The rocking brake of a toy clockwork: a star wheel kicks it to and fro, and its inertia keeps the toy from racing.

- Datum: its own pivot. The star's axis is 7.5 mm straight below.
- Star wheel: brass, 1 mm thick, ten blunt points that reach 5.3 mm from its axis. It turns at about 288 rpm and has up to 2 N mm.
- It must start by itself from any position, even when the grease has dried.
- Shaft: a steel seat, 2.03 mm thick, on which it must not slip.
- Room: a wall stands 7 mm behind the pivot, and a cross rod passes 30.7 mm above and 9.7 mm in front of it. It may swing up to 9.5° each way.
- Wanted pace: about 48 full swings a second.
- One per toy, 2,000 a year.

Inertia grows with the square of the distance, so the mass belongs far from the pivot. A bob 6 mm across sits 18 mm up on a 2.5 mm tail. In 1 mm steel it weighs 0.22 g and gives 0.22 × 18² = 71 g mm²; tail and arms bring the estimate to 98. The pace is to be tested. At 9.5° the bob reaches 18 × sin 9.5° + 3 = 6 mm back, 1 mm short of the wall.

Seen from the star's axis, the pallets stand 45° to each side of the pivot. That is 90°, or two and a half teeth, so when one pallet is in a gap the other meets a point. They are blunt wedges with 0.3 mm noses, which the points lift at about 40° instead of locking on them. In mid-swing the top of the arch between them clears the points by about 0.6 mm.

The 2 mm bore, a press fit on the seat, is pierced first and pilots the blanking of the outline, so both pallets sit true to it. Tumbling smooths them, and oil protects them.

The part in OpenSCAD (millimetres):

```openscad
// Anchor. Two blunt pallets astride two and a half teeth, which lift them at 40 degrees even when dry, and a bob whose inertia sets the pace.

$fn = 96;

SIDES = [1, -1];  // a pallet's inner flank, its outer flank

ANCHOR_DISTANCE = 7.5;
ANCHOR_T = 1;
BORE_D = 2;
STAR_ROOM = 5.9;
PALLET_WAY = 45;
PALLET_AT = 5.25;
PALLET_R = 0.3;
PALLET_WEDGE = 30;
PALLET_INSIDE = 1.3;
PALLET_OUTSIDE = 2.6;
ANCHOR_NECK = 2.5;
ANCHOR_CORNER = 0.8;
ANCHOR_TAIL = 18;
ANCHOR_BOB_D = 6;

function polar(radius, angle, centre = [0, 0]) =
    centre + radius * [cos(angle), sin(angle)];

function heading(from, to) = atan2(to[1] - from[1], to[0] - from[0]);

// Points from angle start, over sweep, both ends included.
function arc(radius, start, sweep, centre, steps = $fn / 2) =
    [for (i = [0 : steps]) polar(radius, start + sweep * i / steps, centre)];

// An outer corner of a counterclockwise outline, rounded.
function rounded(before, corner, after, radius) =
    let (
        start = heading(before, corner) - 90,
        turn = (heading(corner, after) - heading(before, corner) + 360) % 360,
        centre = polar(-radius / cos(turn / 2), start + turn / 2, corner)
    )
    arc(radius, start, turn, centre);

apex = polar(PALLET_AT - PALLET_R / sin(PALLET_WEDGE), 90 - PALLET_WAY, [0, -ANCHOR_DISTANCE]);
inside = polar(PALLET_INSIDE, 90 - PALLET_WAY + SIDES[0] * PALLET_WEDGE, apex);
elbow = polar(PALLET_OUTSIDE, 90 - PALLET_WAY + SIDES[1] * PALLET_WEDGE, apex);
neck = [ANCHOR_NECK / 2, ANCHOR_NECK];

// The arch over the star, from pallet to pallet.
arch_top = STAR_ROOM - ANCHOR_DISTANCE;
arch_rise = arch_top - inside[1];
arch_r = (pow(inside[0], 2) + pow(arch_rise, 2)) / (2 * arch_rise);
arch_centre = [0, arch_top - arch_r];

module outline() {
    half = concat(
        arc(arch_r, 90, heading(arch_centre, inside) - 90, arch_centre),
        rounded(inside, apex, elbow, PALLET_R),
        rounded(apex, elbow, neck, ANCHOR_CORNER),
        [neck, [ANCHOR_NECK / 2, ANCHOR_TAIL]]
    );
    polygon(concat(
        half,
        [for (i = [len(half) - 1 : -1 : 1]) [-half[i][0], half[i][1]]]
    ));
    translate([0, ANCHOR_TAIL])
        circle(d = ANCHOR_BOB_D);
}

rotate([90, 0, 90])
    translate([0, 0, -ANCHOR_T])
        linear_extrude(ANCHOR_T)
            difference() {
                outline();
                circle(d = BORE_D);
            }
```
